The top housing of a magnifier lamp's head carries all its other parts. Datum: lens axis at the head's lower edge; angles run from the front, to both sides.

- Lens: glass, 152 mm across, 3 mm edge, 0.46 kg. Seat it 7.5 mm up, leaving 146 mm clear.
- Retaining ring: twists in from above; radius 89.8 mm, three lugs reaching 91.3, lug tops 10.2 mm up.
- LED ring: radii 94.7 to 111.8 mm, back 10.2 mm up, six screws on radius 103, every 60° from 30°.
- Light cover: screws on radius 116.5 at 30, 90, 125 and 152°, through ears with their tops 4 mm up, and on radius 81 at 30, 90, 125 and 160°.
- Rear floor: two screws, 151 mm back, 22 mm to each side, in towers with their tops 12 mm up. It carries the driver board, top 8.6 mm up, and the cord bends over that.
- Arm joint: 24 × 29 mm washer, 140 mm back, 34 mm up, on an M10 tube; stops for 60° of swing each way, against two 2 mm ribs in the arm's knuckle. They stand left and right at mid-swing, in a hollow of 15 to 24.4 mm diameter.

The rim may be pushed with 15 N. Warm air must escape upward. It must be flame-retardant. 20,000 a year.

All these seats in one visible skin mean an injection moulding. I choose V0-rated PC-ABS with 2 mm walls.

The lens lies on a ledge at the foot of a well of 92 mm radius, which lets the ring's lugs pass. A low rim on the ledge centres the glass. Three tabs catch the lugs, with a window in the ledge under each, so the mould forms them without slides. Ten slots of 16 × 3 mm in the ledge let warm air out.

The arm joint is the highly loaded place: 15 N at the front rim, 264 mm away, makes 4 N m there, besides the head's weight. A boss 30 mm across rises from a rear block to the washer, and three 1.3 mm ribs lead the load from the well's wall to it. A spigot centres the washer, and two lugs on top limit the joint's swing.

Sixteen drafted screw bosses hold the LED ring, the cover's outer edge and the rear floor. The cover's inner edge is screwed through the ledge.

The part in CadQuery (millimetres):

```python
"""Upper shell."""

import cadquery as cq
from math import asin, cos, degrees, radians, sin, tan


def polar(length, angle):
    return (length * cos(radians(angle)), length * sin(radians(angle)))


M10_HOLE = 10.5
SWING_STOP = 60
STOP_RIB, STOP_LUG_IN, STOP_LUG_OUT, STOP_LUG_H = 2, 8.2, 11.5, 5
FIBRE_ID, FIBRE_T = 24, 1
HEAD_R, SKIRT_H, CROWN, HEAD_H, WELL_R, WALL = 124, 11.5, (108, 17), 20, 92, 2
LEDGE_Z = 7.5
APERTURE_R = 73
LENS_D = 152
BLOCK_OUTLINE = [(-80, -46, 0), (-80, 46, 0), (-125, 47, 40), (-163, 35, 16), (-163, -35, 16), (-125, -47, 40)]
BLOCK_H, BLOCK_TAPER, BLOCK_FRONT, BLOCK_SLOPE, BLOCK_EDGE = 26, 6, 97, 20, 5
BOSS_AT, BOSS_D, BOSS_H = 140, 30, 34
RIB_FROM, RIB_STEP, RIB_Z, RIB_LOW, RIB_T, RIB_PITCH, SKIRT_R = 163, 118, 17, 11, 1.3, 9, 13.4
RING_R = 89.8
RING_CLEAR = 1.2
BAYONETS = 3
TAB_W = 10
TAB_T = 1.5
RING_FOOT = LEDGE_Z + RING_CLEAR
VENTS, VENT_R, VENT_L, VENT_W = 10, 86, 16, 3  # air comes in round the diffuser and leaves under the lens ring
TOWER_H = 10
RIM_R, RIM_ANGLES, LEDGE_R, LEDGE_ANGLES = 116.5, (30, 90, 125, 152), 81, (30, 90, 125, 160)
RIM_SCREWS, LEDGE_SCREWS = ([polar(r, side * a) for a in angles for side in (-1, 1)] for r, angles in ((RIM_R, RIM_ANGLES), (LEDGE_R, LEDGE_ANGLES)))
BLOCK_SCREWS = [(-151, y) for y in (-22, 22)]
BOARD_T = 1
BOARD_Z = 8
LED_R = 103
BOARD_SCREWS = [polar(LED_R, a) for a in range(30, 360, 60)]
SINK_T = 1.21
DIFFUSER_WALL = 2
SMALL_PILOT = 1.75
SMALL_HOLE = 2.5
SMALL_BOSS = 5
LARGE_PILOT = 2.3
LARGE_BOSS = 6
DRAFT = 1
ON_FLOOR = (True, True, False)


def rounded(corners):
    """A closed wire from corners (x, y, radius)."""
    outline = cq.Wire.makePolygon([cq.Vector(x, y, 0) for x, y, _ in corners], close=True)
    face = cq.Face.makeFromWires(outline)
    for x, y, r in corners:
        if r:
            corner = min(face.Vertices(), key=lambda v: (v.Center() - cq.Vector(x, y, 0)).Length)
            face = face.fillet2D(r, [corner])
    return face.outerWire()


def turned(*points):
    """A solid of revolution from points (x, z)."""
    return cq.Workplane("XZ").polyline(points).close().revolve(360, (0, 0, 0), (0, 1, 0))


def tapered(d, start, end):
    """A drafted boss or pin, d across at start and thinner toward end."""
    return turned((0, start), (d / 2, start), (d / 2 - abs(end - start) * tan(radians(DRAFT)), end), (0, end))


def block_body(inset):
    front, slope = BLOCK_FRONT + inset, tan(radians(BLOCK_SLOPE))
    outline = rounded(BLOCK_OUTLINE)
    if inset:
        outline = outline.offset2D(-inset)[0]
    return (
        cq.Workplane("XY")
        .add(outline)
        .toPending()
        .extrude(BLOCK_H - inset, taper=BLOCK_TAPER)
        .cut(turned((0, 0), (front, 0), (front + slope * BLOCK_H, BLOCK_H), (0, BLOCK_H)))
        .faces(">Z")
        .edges()
        .fillet(BLOCK_EDGE - inset)
        .union(tapered(BOSS_D + 0.5 - 2 * inset, BLOCK_H / 2, BOSS_H - 1.5 * inset).translate((-BOSS_AT, 0, 0)))
    )


def head_body(inset):
    """All that lies under the upper shell's skin, or inset from it."""
    r, well, top = HEAD_R - inset, WELL_R + inset, HEAD_H - inset
    skirt = (r - 0.3, SKIRT_H - 0.7 * inset)
    return (
        cq.Workplane("XZ")
        .polyline([skirt, (r, 0), (0, 0), (0, LEDGE_Z - inset), (well - 0.4, LEDGE_Z - inset), (well, top)])
        .threePointArc((CROWN[0], CROWN[1] - inset), skirt)
        .close()
        .revolve(360, (0, 0, 0), (0, 1, 0))
        .union(block_body(inset))
    )


def swing_lug():
    """A sector whose flanks lie flat on the knuckle's ribs at the ends of the swing."""
    flank = 90 - SWING_STOP
    a_in, a_out = (flank - degrees(asin((STOP_RIB / 2 + 0.1) / r)) for r in (STOP_LUG_IN, STOP_LUG_OUT))
    return (
        cq.Workplane("XY")
        .moveTo(*polar(STOP_LUG_IN, -a_in))
        .lineTo(*polar(STOP_LUG_OUT, -a_out))
        .threePointArc((STOP_LUG_OUT, 0), polar(STOP_LUG_OUT, a_out))
        .lineTo(*polar(STOP_LUG_IN, a_in))
        .threePointArc((STOP_LUG_IN, 0), polar(STOP_LUG_IN, -a_in))
        .close()
        .extrude(STOP_LUG_H, taper=DRAFT)
    )


def roof_ribs():
    """They lead the head's weight from the well's wall to the boss, and step up over the driver."""
    grow = (BLOCK_H - RIB_LOW) * tan(radians(DRAFT / 2))
    skirt = SKIRT_R + RIB_T
    ribs = turned((0, RIB_LOW), (skirt, RIB_LOW), (skirt + grow, BLOCK_H), (0, BLOCK_H)).translate((-BOSS_AT, 0, 0))
    for y in (-RIB_PITCH, 0, RIB_PITCH):
        ribs = ribs.union(
            cq.Workplane("YZ", origin=(-RIB_FROM, y, 0))
            .polyline([(-RIB_T / 2, RIB_LOW), (RIB_T / 2, RIB_LOW), (RIB_T / 2 + grow, BLOCK_H), (-RIB_T / 2 - grow, BLOCK_H)])
            .close()
            .extrude(RIB_FROM - RING_R)
        )
    core = turned((0, RIB_LOW), (SKIRT_R, RIB_LOW), (SKIRT_R - grow, BLOCK_H), (0, BLOCK_H)).translate((-BOSS_AT, 0, 0))
    step = (
        cq.Workplane("XZ")
        .polyline([(-RIB_STEP, RIB_LOW), (-RIB_STEP - 4, RIB_Z), (-RIB_FROM - 1, RIB_Z), (-RIB_FROM - 1, RIB_LOW)])
        .close()
        .extrude(BOSS_D, both=True)
    )
    return ribs.cut(core).cut(step)


def tab_windows():
    """They open the ledge under the bayonet's tabs."""
    return (
        cq.Workplane("XY")
        .polarArray(WELL_R - 1.3, 0, 360, BAYONETS)
        .box(2.2, TAB_W + 0.6, RING_FOOT + TAB_T, centered=ON_FLOOR)
    )


bosses = [(RIM_SCREWS, LARGE_BOSS, LARGE_PILOT, WALL + DIFFUSER_WALL, 8.6), (BLOCK_SCREWS, LARGE_BOSS, LARGE_PILOT, TOWER_H + WALL, 11.5),
          (BOARD_SCREWS, SMALL_BOSS, SMALL_PILOT, BOARD_Z + BOARD_T + SINK_T, 5.4)]
rim = LENS_D / 2 + 0.5

cavity = head_body(WALL).cut(roof_ribs())
for points, d, _, end, _ in bosses:
    boss = tapered(d + (BLOCK_H - end) * 2 * tan(radians(DRAFT)), BLOCK_H, end)
    for x, y in points:
        cavity = cavity.cut(boss.translate((x, y, 0)))

shell = head_body(0).cut(cavity)
for points, _, d, end, depth in bosses:
    shell = shell.cut(cq.Workplane("XY", origin=(0, 0, end)).pushPoints(points).circle(d / 2).extrude(depth))
shell = shell.union(turned((rim, LEDGE_Z), (rim + 1.3, LEDGE_Z), (rim + 1.2, LEDGE_Z + 2), (rim + 0.1, LEDGE_Z + 2)))  # centres the lens
shell = shell.cut(cq.Workplane("XY").circle(APERTURE_R).extrude(BOSS_H))
shell = shell.cut(cq.Workplane("XY").pushPoints(LEDGE_SCREWS).circle(SMALL_HOLE / 2).extrude(BOSS_H))

tabs = (
    cq.Workplane("XY", origin=(0, 0, RING_FOOT + TAB_T))
    .polarArray(RING_R + 1.7, 0, 360, BAYONETS)
    .rect(3, TAB_W)
    .extrude(TAB_T)
)
shell = shell.union(tabs).cut(tab_windows())

vents = (
    cq.Workplane("XY")
    .polarArray(VENT_R, 180 / VENTS, 360, VENTS)
    .slot2D(VENT_L, VENT_W, 90)
    .extrude(LEDGE_Z)
)
shell = shell.cut(vents)

boss_top = (-BOSS_AT, 0, BOSS_H)
shell = shell.union(tapered(FIBRE_ID - 0.3, 0, FIBRE_T - 0.3).translate(boss_top))  # centres the fibre washer
for angle in (0, 180):
    shell = shell.union(swing_lug().rotate((0, 0, 0), (0, 0, 1), angle).translate(boss_top))
shell = shell.cut(cq.Workplane("XY", origin=(-BOSS_AT, 0, 0)).circle(M10_HOLE / 2 - 0.1).extrude(BOSS_H + 2 * STOP_LUG_H))

result = shell
```
